Each flank of an egg-shaped robot carries a raised, drop-shaped cover. Under it goes a grey plate that frames the cover and gives it an even seat. 200 a year.

Datum: the point on the flank 600 above the floor, 275 from the robot's axis; y runs up the surface, which leans 9° there.

- The body is round in plan, with an upright profile of 2900 radius.
- The cover's outline is 170 wide, from y 282 to y -264, point upward. At least 10 of grey must show all round.
- Four 4.2 mm screws come from inside, on the centre line, 425, 461, 620 and 760 above the floor. They clamp the cover through this plate.
- A 10 × 8 mm plug passes at height 443.
- Two round sensors, 18 across, sit 116 to either side at height 364.
- The body's lower edge is at height 292.
- Loads: hands only.

The plate must lie on a surface curved both ways, so flat sheet won't do. I vacuum-form ABS of 2.8 mm over a part of the egg's own shape, then trim the outline on a router. Inside and outside both follow the body, so the cover gets an even seat.

The outline is a drop, 598 mm long and 225 mm at its widest, built from tangent arcs. It shows nearly 12 mm of grey beside the cover's point, the narrowest place, and 34 mm below its foot. At the height of the two sensors the edge has drawn in to about 98 mm from the centre line, which leaves some 8 mm to them. Its foot ends about 303 mm above the floor, clear of the body's edge.

Four 4.5 mm holes let the screws through to the cover. A 14 mm hole at height 443 passes the plug, whose diagonal is 12.8 mm.

CAD program (CadQuery, mm):

```python
"""Wing rim."""

import math
import cadquery as cq

HEIGHT = 1200
EGG = [(98, 44.5), (500, 16.5), (2900, 0)]
SMALL_PLUG_HOLE = 14
WING_LEAN = 9
WING_HEIGHT = 600
RIM_EDGE, RIM_T = (300, [(29, 42), (180, 19), (1000, -6)]), 2.8
HUB_HEIGHT = 443
HUB_SCREWS = (425, 461)
RIB_SCREWS = (620, 760)
CLEAR = {3: 3.4, 4: 4.5, 5: 5.5, 6: 6.6, 8: 9}


def cos(angle):
    return math.cos(math.radians(angle))


def sin(angle):
    return math.sin(math.radians(angle))


def chain(start, slope, arcs):
    """Tangent arcs from a point, each as centre, radius, first and last slope."""
    (x, y), out = start, []
    for radius, end in arcs:
        centre = (x - radius * cos(slope), y - radius * sin(slope))
        out.append((centre, radius, slope, end))
        x, y, slope = centre[0] + radius * cos(end), centre[1] + radius * sin(end), end
    return out


EGG_ARCS = chain((0, HEIGHT), 90, EGG)


def egg_at(height):
    """Radius and slope of the egg."""
    for (x, y), radius, _, end in EGG_ARCS:
        if height >= y + radius * sin(end):
            slope = math.degrees(math.asin((height - y) / radius))
            return x + radius * cos(slope), slope


def leaning(radius, height, slope):
    """A place with x across, y up the slope and z outward."""
    return cq.Location((0, -radius, height), (1, 0, 0), 90 - slope)


def on_egg(height):
    radius, slope = egg_at(height)
    return leaning(radius, height, slope)


WING = leaning(egg_at(WING_HEIGHT)[0], WING_HEIGHT, WING_LEAN)
HUB = on_egg(HUB_HEIGHT)


def half_outline(workplane, arcs, out=0):
    """Arcs drawn from the top of the y axis down its right side."""
    (_, y), radius, _, _ = arcs[0]
    outline = workplane.moveTo(0, y + radius + out)
    for (x, y), radius, first, last in arcs:
        r, middle = radius + out, (first + last) / 2
        outline = outline.threePointArc(
            (x + r * cos(middle), y + r * sin(middle)),
            (x + r * cos(last), y + r * sin(last)),
        )
    return outline


def egg(out=0):
    """The solid egg, or a skin so far outside it, with its seam at the back."""
    plane = cq.Plane(origin=(0, 0, 0), xDir=(-1, 1, 0), normal=(1, 1, 0))
    foot = EGG_ARCS[-1][0][1]
    return (
        half_outline(cq.Workplane(plane), EGG_ARCS, out)
        .lineTo(0, foot)
        .close()
        .revolve(360, (0, 0, 0), (0, 1, 0))
        .val()
    )


def seen_from(place, solid):
    return solid.moved(place.inverse)


def teardrop(top, arcs):
    """The right half of a teardrop, closed along the y axis."""
    (x, _), radius, _, slope = chain((0, top), 90, arcs)[-1]
    arcs = chain((0, top), 90, [*arcs, (radius + x / cos(slope), -90)])
    return half_outline(cq.Workplane("XY"), arcs).close()


RIM_HOLES = [
    *((WING.inverse * on_egg(height), CLEAR[4]) for height in HUB_SCREWS + RIB_SCREWS),
    (WING.inverse * HUB, SMALL_PLUG_HOLE),
]

rim = (
    teardrop(*RIM_EDGE)
    .extrude(50, both=True)
    .mirror("YZ", union=True)
    .intersect(seen_from(WING, egg(RIM_T)))
    .cut(seen_from(WING, egg()))
)
for place, d in RIM_HOLES:
    rim = rim.cut(cq.Solid.makeCylinder(d / 2, 12, cq.Vector(0, 0, -6)).moved(place))

result = rim
```
